- Job: the deck of a small four-wheel robot car; it carries four gearmotors and the user's boards.
- Datum: middle of the deck's upper face; x along the car, y sideways, z up. The floor is at z -16.6.
- Gearmotors: mounting faces at y ±46.5, bodies inboard and 22.5 high. Shafts, 5.4 mm across, stand 9 out of these faces at x ±58, z 13.4. Their inner ends reach y ±18.7, for the user's encoder discs, which need windows below them in the deck: the usual 26 mm disc ends only 0.4 above it. Locating pips, 4 mm across and 2 high, at x ±47. M3 bolts at x ±37.5, z 4.65 and 22.15. A strap hook at x ±25 to ±29 comes within 0.1 of the mounting face.
- Wheels: 60 mm across, from y ±51.5 to ±82.5.
- Leads: plugs of 5.8 x 4.5 mm pass down at x 0 on each side.
- Boards and sensors: M3, at both ends and in the middle.
- Load: 1 kg in the middle; up to 7.4 N at each of two diagonal wheels.
- Overall length up to 290 mm. Posted with paper padding only.
- 20,000 a year; too long for the deburring tumbler.

The four mounting faces have to agree with each other, so I bend them up as tabs from the deck itself. The sheet is 1.5 mm 5052-H32, which bends cleanly at a 1.5 mm inside radius. A wheel's 7.4 N, 22 mm from the bend, gives about 8 MPa over the tab's 55 mm. The thickness is there for stiffness in the post.

With nearly 80 round holes, 20,000 a year pays for a progressive die. The four bends run parallel, so one strip direction puts them all across the grain, and 1.5 mm notches free their ends. A brush removes the burr.

Each tab has a 12 mm shaft hole, a 4.5 mm pip hole, two 3.3 mm bolt holes and a window for the hook. The lower bolt holes start 1.5 mm above the bend and may pull oval, which the die trials must show. The ends reach x ±127.5, ahead of the wheels, and take head-on bumps. The side ears have 15 x 5 mm windows, which pass the plugs.

The part in CadQuery (millimetres):

```python
"""Chassis plate."""

import math

import cadquery as cq

AXLE_X = 58  # half the wheelbase
AXLE_RISE = 13.4  # axles above the deck
SHEET = 1.5
BEND_R = 1.5
DECK_END = 127.5
DECK_SIDE = 46.5  # the deck's edge, and the inner face of the tabs
NOSE_ARCS = ((150, 14), (70, 31), (6.5, 135))  # radius and sweep, from the middle of an end round its hooked tip
SHOULDER_Y, SHOULDER_X, SHOULDER_RUN, SHOULDER_R = 50, 83.5, 4.5, 6
EAR_HALF, EAR_END, EAR_R = 13.5, 75, 4
CORNER_R = 0.8
TAB_X = (20.5, 75.5)  # along its root
TAB_H, TAB_SLANT, TAB_R = 26.5, 6.5, 3.5
BEND_Y = DECK_SIDE - BEND_R
RELIEF_W, RELIEF_Y = 1.5, BEND_Y - 0.8  # notches beside each bend
SLOT_W = 3.3
END_SLOT = ((116, -31), (116, 31))
TIP_SLOT = ((114.5, 37.4), (99.9, 63.8))
BIG_HOLE = (98.7, 19.5)  # x, diameter
ENCODER_WINDOW = (58.5, 23.9, 21, 10.8)  # x, y, length, width
ENCODER_STEM = (58.5, 17, 7.2, 4.6)
NUT_WINDOW = (38, 27.8, 12.4, 3.5)
LEAD_WINDOW = (0, 48.4, 15, 5)
SWITCH_WINDOW = (18.5, 15.2, 9.2, 4.8)
HOLES_QUARTERS = ((124.3, 7, 3.2), (116.1, 47, 3.2), (109.2, 58.8, 3.2), (99.5, 50, 3.5), (7, 70.3, 3.8))
HOLES_ENDS = ((82.7, 17.6, 3.2), (82.7, -20.3, 3.2), (44.4, 17.6, 3.2), (44.4, -20.3, 3.2), (24.8, -14, 3.2), (58, 0, 4), (26.3, 0, 4))
HOLES_SIDES = ((107, 32, 4.5), (26.5, 32, 4.5), (85.5, 4.8, 3.2), (85, 42.3, 3.5), (-85, 45, 3.5), (0, 56.4, 3.8), (-20, 24, 3.2))
HOLES_BY_BENDS = ((54.4, 41, 4), (36.6, 41, 4), (-12, 43.6, 3.5))
HOLES_ONCE = ((31.9, 19.4, 3.2), (31.9, 14.4, 3.2), (31.6, -8.7, 3.2), (-26.7, -8.7, 3.2), (-26.6, 14.5, 3.2), (-3.4, 0, 4))
TAB_SHAFT_D, TAB_PIP_D, TAB_BOLT_D = 12, 4.5, 3.3
TAB_WINDOW = (27.5, 8.5, 6.4)  # x, length, height: room for the strap's hook
BOLT_X = -20.5
BOLT_Y = 8.75
PIP_X = -11


def deck_holes():
    """Every round hole of the deck: x, y, diameter."""
    ends, sides = (1, -1), (1, -1)
    return [*((i * x, j * y, d) for x, y, d in HOLES_QUARTERS for i in ends for j in sides),
            *((i * x, y, d) for x, y, d in (*HOLES_ENDS, (BIG_HOLE[0], 0, BIG_HOLE[1])) for i in ends),
            *((x, j * y, d) for x, y, d in HOLES_SIDES + HOLES_BY_BENDS for j in sides), *HOLES_ONCE]


def tab_holes():
    """The round holes of a front tab: x, height over the deck, diameter."""
    return [(AXLE_X, AXLE_RISE, TAB_SHAFT_D), (AXLE_X + PIP_X, AXLE_RISE, TAB_PIP_D),
            *((AXLE_X + BOLT_X, AXLE_RISE + side * BOLT_Y, TAB_BOLT_D) for side in (1, -1))]


# a quarter of the deck
outline = cq.Workplane("XY").lineTo(DECK_END, 0)
tip, heading = (DECK_END, 0), 90
for radius, sweep in NOSE_ARCS:
    start = math.radians(heading)
    cx, cy = tip[0] - radius * math.sin(start), tip[1] + radius * math.cos(start)
    middle, tip = [
        (cx + radius * math.sin(a), cy - radius * math.cos(a))
        for a in (math.radians(heading + sweep / 2), math.radians(heading + sweep))
    ]
    outline = outline.threePointArc(middle, tip)
    heading += sweep
deck = (
    outline.lineTo(tip[0], SHOULDER_Y)
    .lineTo(SHOULDER_X, SHOULDER_Y)
    .lineTo(SHOULDER_X - SHOULDER_RUN, DECK_SIDE)
    .lineTo(EAR_HALF, DECK_SIDE)
    .lineTo(EAR_HALF, EAR_END)
    .lineTo(0, EAR_END)
    .close()
    .extrude(-SHEET)
)
for x, y, radius in (
    (tip[0], SHOULDER_Y, CORNER_R),
    (SHOULDER_X, SHOULDER_Y, SHOULDER_R),
    (EAR_HALF, DECK_SIDE, CORNER_R),
    (EAR_HALF, EAR_END, EAR_R),
):
    deck = deck.edges("|Z").edges(cq.selectors.NearestToPointSelector((x, y, -SHEET / 2))).fillet(radius)

bend_gap = (sum(TAB_X) / 2, BEND_Y + BEND_R, TAB_X[1] - TAB_X[0], 2 * BEND_R)
for x, y, length, width in (bend_gap, ENCODER_WINDOW, ENCODER_STEM, NUT_WINDOW, LEAD_WINDOW):
    deck = deck.cut(cq.Workplane("XY").moveTo(x, y).rect(length, width).extrude(-SHEET))
deck = deck.cut(
    cq.Workplane("XY")
    .pushPoints([(TAB_X[0] - RELIEF_W / 2, RELIEF_Y + 3), (TAB_X[1] + RELIEF_W / 2, RELIEF_Y + 3)])
    .slot2D(6, RELIEF_W, 90)
    .extrude(-SHEET)
)
for (x0, y0), (x1, y1) in (END_SLOT, TIP_SLOT):
    deck = deck.cut(
        cq.Workplane("XY")
        .moveTo((x0 + x1) / 2, (y0 + y1) / 2)
        .slot2D(math.hypot(x1 - x0, y1 - y0) + SLOT_W, SLOT_W, math.degrees(math.atan2(y1 - y0, x1 - x0)))
        .extrude(-SHEET)
    )

# one tab and its bend
tab = (
    cq.Workplane("XZ", origin=(0, DECK_SIDE, 0))
    .polyline([(TAB_X[0], BEND_R), (TAB_X[1], BEND_R), (TAB_X[1] - TAB_SLANT, TAB_H), (TAB_X[0], TAB_H)])
    .close()
    .extrude(-SHEET)
    .edges("|Y").edges(">Z")
    .fillet(TAB_R)
)
openings = cq.Workplane("XZ", origin=(0, DECK_SIDE, 0)).moveTo(TAB_WINDOW[0], AXLE_RISE).slot2D(*TAB_WINDOW[1:])
for x, z, d in tab_holes():
    openings = openings.moveTo(x, z).circle(d / 2)
tab = tab.cut(openings.extrude(-SHEET))

bend_plane = cq.Workplane("YZ", origin=(TAB_X[0], BEND_Y, BEND_R))
bend = (
    bend_plane.circle(BEND_R + SHEET).circle(BEND_R).extrude(TAB_X[1] - TAB_X[0])
    .intersect(
        cq.Workplane("YZ", origin=(TAB_X[0], BEND_Y, BEND_R))
        .moveTo(2 * SHEET, -2 * SHEET)
        .rect(4 * SHEET, 4 * SHEET)
        .extrude(TAB_X[1] - TAB_X[0])
    )
)

plate = deck.union(bend).union(tab).mirror("XZ", union=True).mirror("YZ", union=True)

plate = plate.cut(cq.Workplane("XY").moveTo(*SWITCH_WINDOW[:2]).rect(*SWITCH_WINDOW[2:]).extrude(-SHEET))
holes = cq.Workplane("XY")
for x, y, d in deck_holes():
    holes = holes.moveTo(x, y).circle(d / 2)
plate = plate.cut(holes.extrude(-SHEET))

result = plate
```
